Rear end of a servo motor, sealed to IP54; 6,000 a year. In mm from the housing's rear face (z rearward, y up, angles from x).

- Housing: 141 square, bore Ø127; M6 at (−39.5, 66) and every 90°.
- Bearing Ø47×14 from z 6; 275 N radial, 500 N axial. Retainer Ø78×4 before it, M4 on Ø67 at 30°, 150°, 270°, driven from behind.
- Some motors: 36 N m brake, Ø100 face, Ø79 spigot, M5 on Ø90 at 45° and every 90°.
- Resolver Ø52.4, seat z 24, flange 8.2; M3 clamps on Ø59 at 90° and every 120°.
- Sockets on y 72.5 at (x, z) = (−4.5, 22), (30.5, 46); M3 on 28 squares, plug Ø14.5.
- Leads: grommet slot 5.6 wide, radius 53.5, 60–105°. Guard: M3, radius 53.8, 45° and 120°. Earth: M4, radius 44, 114°.
- Cover at z 79 on 60 long M4 posts: (±47, 15.5), (47, −15.5), (−47, −10.5). Between it and the shield's rim lies a foam gasket, 3 thick and pressed to 2.

So many bosses, seats and walls in one piece call for a casting, and 6,000 a year pay for a die. A380 is cast with 0.7° of draft outside and 1.2° inside, down to a 2.5 wall at the rim and a 3 floor with ribs.

Only the working faces are machined; the turned ones carry 0.6 of stock. The pilot, Ø126.95 and 9 long, centres the shield and carries an O-ring groove. The bearing seat, the resolver seat and a Ø79 recess are turned round the same axis. The recess takes the retainer and also centres the brake, so motors with and without a brake use the same part.

The socket pad is 4 to 5.6 thick, too thin for a blind M3 hole drilled 5.8 deep. Ribs under the screw rows bring it to 7.1, so the holes stay closed and cannot leak. Bosses raise the cover's posts to z 19, which puts their ends at z 79.

The part in FreeCAD (millimetres):

```python
"""Rear shield."""

import math
import FreeCAD as App
import Part
from FreeCAD import Vector

FRAME = 142
FLANGE_CORNER_D = 185
TIE_ACROSS, TIE_OUT = 39.5, 66  # the M6 screws that tie shields and housing
TIE_HOLE = 6.6
STOCK = 0.6
DRAFT_OUT, DRAFT_IN, DRAFT_CORE, CAST_R = 0.7, 1.2, 3, 0.6
CHAMFER = 0.5
PILOT_L, PILOT_ID, PILOT_PLAY = 9, 116, 0.05
GROOVE_DEPTH = 2
GROOVE_W = 3.3
GROOVE_AT = 2.7
RIB_T = 3
HOUSING_W, CORNER_D, CHANNEL = 141, 137, 46
REAR_BORE = 127
WIRE_R = 53.5
REAR_BEARING, REAR_BEARING_Z, REAR_SHOULDER_D = (20, 47, 14), 6, 41  # from the housing's end
RETAINER_GAP = 0.2
RETAINER_CIRCLE = 67
RECESS_D, RECESS_BOSS_D, RECESS_BOSS_Z = 79, 85, 10  # takes the retainer and centres the brake
REAR_L, REAR_PLATE, REAR_D, REAR_WALL, REAR_FLOOR = 77, 6, 120, 2.5, 3
SIDE_PAD_H = 58
PAD_FROM, PAD_TO, PAD_Y, PAD_T = -24, 50, 72.5, 5.5
REAR_HUB_D, REAR_HUB_Z, CLAMP_BOSS_D, BOSS_Z, COVER_BOSS_Z = 57, 32, 6, 11, 19
WINDOW_W, WINDOW_FROM, WINDOW_ARC = 5.6, 60, 45
GUARD_ANGLES = (45, 120)
GUARD_SCREW_R = 53.8
EARTH_R, EARTH_ANGLE = 44, 114
COVER_SCREW = (47, 15.5)
COVER_KEY = 5  # one post stands so far off the pattern, so that cover and gasket go on one way only
M3_THREAD = 7.5
M4_HOLE = 4.5
M5_HOLE = 5.5
RESOLVER_D = 52.4
RESOLVER_Z = 24
CLAMP_R = 29.5
BRAKE_SEAT_D = 104
BRAKE_CIRCLE = 90
POWER_AT, SIGNAL_AT = (-4.5, 22), (30.5, 46)  # across, and from the housing's end
SOCKET_PITCH = 28
SOCKET_HOLE = 16
SOCKET_THREAD, SOCKET_DRILLED, PAD_RIB_W, PAD_RIB_DEPTH = 5, 5.8, 5, 7.1  # ribs under the pad keep the screw holes blind
X_AXIS, Z_AXIS = Vector(1, 0, 0), Vector(0, 0, 1)


def tan(degrees):
    return math.tan(math.radians(degrees))


def polar(radius, angle):
    return radius * math.cos(math.radians(angle)), radius * math.sin(math.radians(angle))


def angle_of(point):
    return math.degrees(math.atan2(point[1], point[0]))


def turned(point, angle):
    return polar(math.hypot(*point), angle_of(point) + angle)


REAR_TIES = [turned((-TIE_ACROSS, TIE_OUT), 90 * i) for i in range(4)]
BRAKE_SCREWS = [polar(BRAKE_CIRCLE / 2, 45 + 90 * i) for i in range(4)]
CLAMP_SCREWS = [polar(CLAMP_R, 90 + 120 * i) for i in range(3)]
EARTH_SCREW = polar(EARTH_R, EARTH_ANGLE)
CORNERS = [(1, 1), (-1, 1), (-1, -1), (1, -1)]
COVER_SCREWS = [(i * COVER_SCREW[0], j * COVER_SCREW[1] + COVER_KEY * (i == j == -1)) for i, j in CORNERS]
RETAINER_SCREWS = [polar(RETAINER_CIRCLE / 2, 30 + 120 * i) for i in range(3)]
GUARD_SCREWS = [polar(GUARD_SCREW_R, a) for a in GUARD_ANGLES]
FLOOR_BOSSES = [(BRAKE_SCREWS, M5_HOLE, BOSS_Z), ([EARTH_SCREW], 4, BOSS_Z), (COVER_SCREWS, 4, COVER_BOSS_Z)]
SOCKET_SCREWS = [(i * SOCKET_PITCH / 2, j * SOCKET_PITCH / 2) for i, j in CORNERS]


def revolved(points):
    """A body turned about Z, from (diameter, z) points."""
    corners = [Vector(d / 2, 0, z) for d, z in points]
    return Part.Face(Part.makePolygon(corners + corners[:1])).revolve(Vector(), Z_AXIS, 360)


def tapped_hole(size, core, thread, drilled):
    """A blind tapped hole with its drill point, from z = 0 downward."""
    return revolved([(0, 0), (size, 0), (size, -thread), (core, -thread), (core, -drilled), (0, -drilled - core / 2 / tan(70))])


def drafted(outline, wide, narrow, angle):
    """A body that has the outline at the first height, and draws in toward the second; a negative angle spreads it.

    The outline is a list of arcs (x, y, radius, from, to), joined by straight lines. The angles are those of the
    outward normal, and a hollow arc has a negative radius.
    """
    levels = sorted([(wide, 0), (narrow, abs(narrow - wide) * tan(angle))])

    def points(arc, normal):
        found = []
        for z, inset in levels:
            dx, dy = polar(arc[2] - inset, normal)
            found.append(Vector(arc[0] + dx, arc[1] + dy, z))
        return found

    faces, rims = [], ([], [])
    for arc, following in zip(outline, outline[1:] + outline[:1]):
        x, y, _, start, stop = arc
        first, middle, last = points(arc, start), points(arc, (start + stop) / 2), points(arc, stop)
        onward = points(following, following[3])
        side = Part.makeLine(*points(arc, min(start, stop)))
        faces.append(side.revolve(Vector(x, y, 0), Z_AXIS, abs(stop - start)))
        for i, rim in enumerate(rims):
            rim.append(Part.Arc(first[i], middle[i], last[i]).toShape())
        if last[0].distanceToPoint(onward[0]) > 1e-6:
            faces.append(Part.Face(Part.makePolygon([last[0], onward[0], onward[1], last[1], last[0]])))
            for i, rim in enumerate(rims):
                rim.append(Part.makeLine(last[i], onward[i]))
    faces += [Part.Face(Part.Wire(rim)) for rim in rims]
    shell = Part.makeShell(faces)
    body = Part.makeSolid(shell)
    if body.Volume < 0:
        shell.reverse()
        body = Part.makeSolid(shell)
    return body


def pilot_outline(bore, face, way):
    """The turned outside of a pilot that stands on a face, from its root to its tip, with the O-ring's groove."""
    d, root = bore - PILOT_PLAY, bore - 2 * GROOVE_DEPTH
    steps = [(d, 0), (d, GROOVE_AT), (root, GROOVE_AT), (root, GROOVE_AT + GROOVE_W), (d, GROOVE_AT + GROOVE_W), (d, PILOT_L - CHAMFER),
             (d - 2 * CHAMFER, PILOT_L)]
    return [(diameter, face + way * z) for diameter, z in steps]


def frame_outline():
    """The square body with its four corner channels."""
    r, half, radius = 0.8, HOUSING_W / 2, CORNER_D / 2
    near = CHANNEL + r
    far = math.sqrt((radius + r) ** 2 - near ** 2)
    a = angle_of((far, near))
    corner = [(half - r, CHANNEL - r, r, 0, 90), (far, near, -r, 90, a), (0, 0, radius, a, 90 - a),
              (near, far, -r, 90 - a, 0), (CHANNEL - r, half - r, r, 0, 90)]
    outline = []
    for turn in (0, 90, 180, 270):
        for x, y, size, start, stop in corner:
            outline.append((*turned((x, y), turn), size, start + turn, stop + turn))
    return outline


REAR_TAPER = (REAR_L - REAR_PLATE) * tan(DRAFT_OUT)
BEARING_END = REAR_BEARING_Z + REAR_BEARING[2]
RECESS_Z = REAR_BEARING_Z + RETAINER_GAP


def cup_outline(inset, top, r):
    """The rear housing's outline: a round with a pad on each side and one for the sockets."""
    radius = REAR_D / 2 - inset
    across, up = (REAR_D + 1) / 2 - inset, SIDE_PAD_H / 2 - inset
    left, right = PAD_FROM + inset, PAD_TO - inset

    def beside(distance):
        return math.sqrt((radius + r) ** 2 - distance ** 2)

    x, y = beside(up + r), up + r
    right_y, left_y = beside(right + r), beside(left - r)
    a = angle_of((x, y))
    b = angle_of((right + r, right_y))
    c = angle_of((left - r, left_y))
    return [
        (across - r, up - r, r, 0, 90),
        (x, y, -r, 90, a),
        (0, 0, radius, a, b),
        (right + r, right_y, -r, b, 0),
        (right - r, top - r, r, 0, 90),
        (left + r, top - r, r, 90, 180),
        (left - r, left_y, -r, 180, c),
        (0, 0, radius, c, 180 - a),
        (-x, y, -r, 180 - a, 90),
        (r - across, up - r, r, 90, 180),
        (r - across, r - up, r, 180, 270),
        (-x, -y, -r, 270, 180 + a),
        (0, 0, radius, 180 + a, 360 - a),
        (x, -y, -r, 360 - a, 270),
        (across - r, r - up, r, 270, 360),
    ]


def cup_room():
    """The mouth of the room for the resolver and the leads."""
    return cup_outline(REAR_TAPER + REAR_WALL, PAD_Y - PAD_T + 1.5, 2.5)


def window_outline(width):
    """The curved slot for the leads."""
    start, stop = WINDOW_FROM, WINDOW_FROM + WINDOW_ARC
    return [(0, 0, WIRE_R + width / 2, start, stop),
            (*polar(WIRE_R, stop), width / 2, stop, stop + 180),
            (0, 0, width / 2 - WIRE_R, stop + 180, start + 180),
            (*polar(WIRE_R, start), width / 2, start + 180, start + 360)]


def pad_rib(row):
    """The section of the rib under a row of socket screws; the outer ones run into the side walls, the inner ones into each other."""
    inner = SIGNAL_AT[0] - SOCKET_PITCH / 2
    left = PAD_FROM + 1.5 if row - PAD_FROM < 2 * PAD_RIB_W else row - PAD_RIB_W / 2
    right = PAD_TO - 1.5 if PAD_TO - row < 2 * PAD_RIB_W else inner if 0 < inner - row < 2 * PAD_RIB_W else row + PAD_RIB_W / 2
    low, high = PAD_Y - PAD_RIB_DEPTH, PAD_Y - 1.5
    return [(right - 1, high - 1, 1, 0, 90), (left + 1, high - 1, 1, 90, 180),
            (left + 1, low + 1, 1, 180, 270), (right - 1, low + 1, 1, 270, 360)]


def posts(points, top, height, root_radius, radius):
    """Tapered bosses that end at the given height."""
    return [Part.makeCone(root_radius, radius, height, Vector(x, y, top - height)) for x, y in points]


def floor_ribs():
    """The four ribs between the recess and the wall."""
    low, high = REAR_FLOOR - 1, RECESS_BOSS_Z - 1
    inset = (high - low) * tan(DRAFT_CORE)
    x, y = 15, RIB_T / 2
    rib = Part.makeWedge(-x, low, -y, -y + inset, -x + inset, x, high, y, y - inset, x - inset)
    rib = rib.rotated(Vector(), X_AXIS, 90).translated(Vector(REAR_D / 4 + 11.5, 0, 0))
    return [rib.rotated(Vector(), Z_AXIS, 45 + 90 * i) for i in range(4)]


def rear_casting():
    end, hub_end = REAR_L + STOCK, REAR_HUB_Z + STOCK
    pilot_d, tip = REAR_BORE + 2 * STOCK, -PILOT_L - STOCK
    frame = drafted(frame_outline(), -STOCK, REAR_PLATE, 2)
    inset = -(REAR_PLATE + STOCK) * tan(DRAFT_OUT)
    cup = drafted(cup_outline(inset, PAD_Y + 1.4, 2 - inset / 2), -STOCK, end, DRAFT_OUT)
    casting = frame.fuse(cup).removeSplitter()
    casting = casting.cut(drafted(cup_room(), end, REAR_FLOOR, DRAFT_IN))
    casting = casting.makeFillet(CAST_R, [e for e in casting.Edges if abs(e.CenterOfMass.z - REAR_FLOOR) < 0.01])

    # Pilot, hub, bosses, ribs and the window for the leads
    pilot = revolved([(PILOT_ID - 4, 0), (PILOT_ID - 4, -STOCK), (PILOT_ID - 0.8, -STOCK), (PILOT_ID, tip), (pilot_d, tip), (pilot_d, 0)])
    root = [e for e in pilot.Edges if isinstance(e.Curve, Part.Circle) and abs(e.Curve.Radius - (PILOT_ID - 0.8) / 2) < 0.01]
    added = [pilot.makeFillet(CAST_R, root)]
    added += posts([(0, 0)], hub_end, REAR_HUB_Z - 1, REAR_HUB_D / 2 + 0.55, REAR_HUB_D / 2)
    added += posts([(0, 0)], RECESS_BOSS_Z, RECESS_BOSS_Z - 1, RECESS_BOSS_D / 2 + 0.5, RECESS_BOSS_D / 2)
    added += posts(GUARD_SCREWS, BOSS_Z, BOSS_Z - 1, CLAMP_BOSS_D / 2 + 0.8, CLAMP_BOSS_D / 2 + 0.3)
    added += posts(CLAMP_SCREWS, hub_end, REAR_HUB_Z - 1, CLAMP_BOSS_D / 2 + 0.55, CLAMP_BOSS_D / 2)
    added += floor_ribs()
    for across, along in (POWER_AT, SIGNAL_AT):
        for row in (across - SOCKET_PITCH / 2, across + SOCKET_PITCH / 2):
            added.append(drafted(pad_rib(row), along + SOCKET_PITCH / 2 + 3, REAR_FLOOR - 1, -DRAFT_OUT))
    for points, size, top in FLOOR_BOSSES:
        added += posts(points, top, top - 1, size + 0.7, size + 0.2)
    casting = casting.multiFuse(added).removeSplitter()
    return casting.cut(drafted(window_outline(WINDOW_W), -STOCK, REAR_FLOOR, -DRAFT_CORE))


seat, outside = REAR_BEARING[1], FLANGE_CORNER_D
m3, socket_m3 = tapped_hole(3, 2.5, M3_THREAD, M3_THREAD + 1.5), tapped_hole(3, 2.5, SOCKET_THREAD, SOCKET_DRILLED)
hub_face = 2 * CLAMP_R + CLAMP_BOSS_D + 2

shield = rear_casting()
shield = shield.cut(revolved([(outside, 0), *pilot_outline(REAR_BORE, 0, -1), (PILOT_ID - 2, -PILOT_L), (PILOT_ID - 2, -15), (outside, -15)]))
shield = shield.cut(revolved([(0, -1), (BRAKE_SEAT_D, -1), (BRAKE_SEAT_D, 0), (RECESS_D + 2 * CHAMFER, 0), (RECESS_D, CHAMFER),
                              (RECESS_D, RECESS_Z), (seat + 2 * CHAMFER, RECESS_Z), (seat, RECESS_Z + CHAMFER),
                              (seat, BEARING_END), (REAR_SHOULDER_D, BEARING_END), (REAR_SHOULDER_D, RESOLVER_Z),
                              (RESOLVER_D, RESOLVER_Z), (RESOLVER_D, REAR_HUB_Z - CHAMFER),
                              (RESOLVER_D + 2 * CHAMFER, REAR_HUB_Z), (hub_face, REAR_HUB_Z), (hub_face, REAR_HUB_Z + 2), (0, REAR_HUB_Z + 2)]))
shield = shield.cut(Part.makeCylinder(outside / 2, 5, Vector(0, 0, REAR_L)))
shield = shield.cut(Part.makeBox(FRAME, 5, REAR_L + 20, Vector(-FRAME / 2, PAD_Y, -10)))

holes = [Part.makeCylinder(TIE_HOLE / 2, REAR_L + 20, Vector(x, y, -10)) for x, y in REAR_TIES]
for points, size, top in FLOOR_BOSSES:
    holes += [Part.makeCylinder(size / 2, top + 1, Vector(x, y, -1)) for x, y in points]
holes += [Part.makeCylinder(M4_HOLE / 2, RECESS_BOSS_Z, Vector(x, y, 0)) for x, y in RETAINER_SCREWS]
holes += [m3.translated(Vector(x, y, REAR_HUB_Z)) for x, y in CLAMP_SCREWS]
holes += [m3.rotated(Vector(), X_AXIS, 180).translated(Vector(x, y, -STOCK)) for x, y in GUARD_SCREWS]
shield = shield.cut(holes)

sockets = []
for across, along in (POWER_AT, SIGNAL_AT):
    sockets.append(Part.makeCylinder(SOCKET_HOLE / 2, PAD_T + 1, Vector(across, PAD_Y, along), Vector(0, -1, 0)))
    for x, z in SOCKET_SCREWS:
        sockets.append(socket_m3.rotated(Vector(), X_AXIS, -90).translated(Vector(across + x, PAD_Y, along + z)))
shield = shield.cut(sockets)

result = shield.removeSplitter()
Part.show(result)
```
